This housing stands on a bioreactor lid, carries the stirrer shaft's bearings and holds the motor. Heights are from the lid's top face.

From below, a seal holder clamps it down with 2.5 kN: a 30.1 mm pilot up to 2 mm, then an M30 x 1 thread from 5 to 11. Seal leakage comes out of the holder at 3.5 mm and must escape visibly. A 2 x 8 mm spring pin, 3 mm of it in the lid at radius 17.3, takes the motor's 0.5 N m.

Two 12 x 28 x 8 bearings sit at 17 to 25 and 54 to 62, on a shaft that is 14 mm thick below them. A cap with a 34 mm head seats at 72, with M30 x 1 down to 66 and a 27.8 mm nose down to 63.2. The motor's 37 mm sleeve centres near the top, and its 2.5 mm lock screw enters at 61.5.

It is washed and steamed at 121 °C. We need 300 a year.

Alignment of the two bearings matters most. Both sit in one straight 28 mm bore, from 17 to 63 mm, cut in a single chucking. The top thread's core is 29 mm, so the bearings pass through it. The lower one rests on a web with a 22 mm bore, which clears the 14 mm shaft.

The part is turned from 316L bar and polished. Outside it is 39 mm, stepping to a 37 mm band for the motor sleeve. The lock screw's groove is 3 mm wide and 34.5 mm across, which leaves 3.25 mm of wall over the bearing bore.

At the foot, a 30.2 mm bore runs up to 5 mm. Above the holder's pilot it leaves a ring-shaped space, so leakage finds the single 2 mm drain hole however the holder's thread stops. The foot's ring of 478 mm² carries the 2.5 kN at about 5 MPa. The pin's hole is 5 mm deep, in the middle of that ring's wall.

CAD program (OpenSCAD, mm):

```openscad
// Bearing housing.

$fn = 96;

eps = 0.01;
EDGE = 0.5;
CENTRE_HOLE = 30.2;
HOUSING_D = 39;
HOUSING_H = 72;
BAND_D = 37;  // the motor's sleeve centres on the band
BAND_EDGE = 1;
LOCK_GROOVE_D = 34.5;  // takes the motor's lock screw
LOCK_GROOVE_Z = 60;
LOCK_GROOVE_W = 3;
BEARING = [12, 28, 8];
BEARING_Z = [17, 54];
FINE_THREAD = [30, 1];  // at both ends of the housing
FINE_CORE = 29;
FOOT_TAPPED = 12.5;
FOOT_DEPTH = 14.5;
TOP_TAPPED = 6.5;
TOP_DEPTH = 8.5;
WEB_BORE = 22;
DOWEL_D = 2;
DOWEL_L = 8;
DOWEL_PROUD = 3;
DOWEL_R = 17.3;
DOWEL_AT = 90;
// one hole drains what passes the face seal, well below the bearings; WEEP_W is the height of the ring-shaped space round the holder that leads to it
WEEP_D = 2;
WEEP_Z = 3.5;
WEEP_W = 3;
WEEP_AT = 270;
FOOT_THREAD_Z = WEEP_Z + WEEP_W / 2;

thread = FINE_THREAD[0] / 2;
core = FINE_CORE / 2;
seat = BEARING[1] / 2;
band = BAND_D / 2;
lock = LOCK_GROOVE_Z + LOCK_GROOVE_W;

// The half section, as [radius, height] points
outside = [
    [HOUSING_D / 2, 0],
    [HOUSING_D / 2, LOCK_GROOVE_Z - BAND_EDGE],
    [band, LOCK_GROOVE_Z],
    [LOCK_GROOVE_D / 2, LOCK_GROOVE_Z],
    [LOCK_GROOVE_D / 2, lock],
    [band, lock],
    [band, HOUSING_H - BAND_EDGE],
    [band - BAND_EDGE, HOUSING_H]
];
top = [
    [thread, HOUSING_H],
    [thread, HOUSING_H - TOP_TAPPED],
    [core, HOUSING_H - TOP_TAPPED],
    [core, HOUSING_H - TOP_DEPTH],
    [seat, HOUSING_H - TOP_DEPTH - EDGE],
    [seat, BEARING_Z[0]],
    [WEB_BORE / 2, BEARING_Z[0]]
];
foot = [
    [WEB_BORE / 2, FOOT_DEPTH],
    [core, FOOT_DEPTH],
    [core, FOOT_TAPPED],
    [thread, FOOT_TAPPED],
    [thread, FOOT_THREAD_Z],
    [CENTRE_HOLE / 2, FOOT_THREAD_Z],
    [CENTRE_HOLE / 2, 0]
];

module dowel_hole() {
    rotate([0, 0, DOWEL_AT])
        translate([DOWEL_R, 0, -eps])
            cylinder(d = DOWEL_D, h = DOWEL_L - DOWEL_PROUD + eps);
}

module weep_hole() {
    rotate([0, 0, WEEP_AT])
        translate([0, 0, WEEP_Z])
            rotate([0, 90, 0])
                cylinder(d = WEEP_D, h = HOUSING_D);
}

module housing() {
    difference() {
        rotate_extrude()
            polygon(concat(outside, top, foot));
        dowel_hole();
        weep_hole();
    }
}

housing();
```
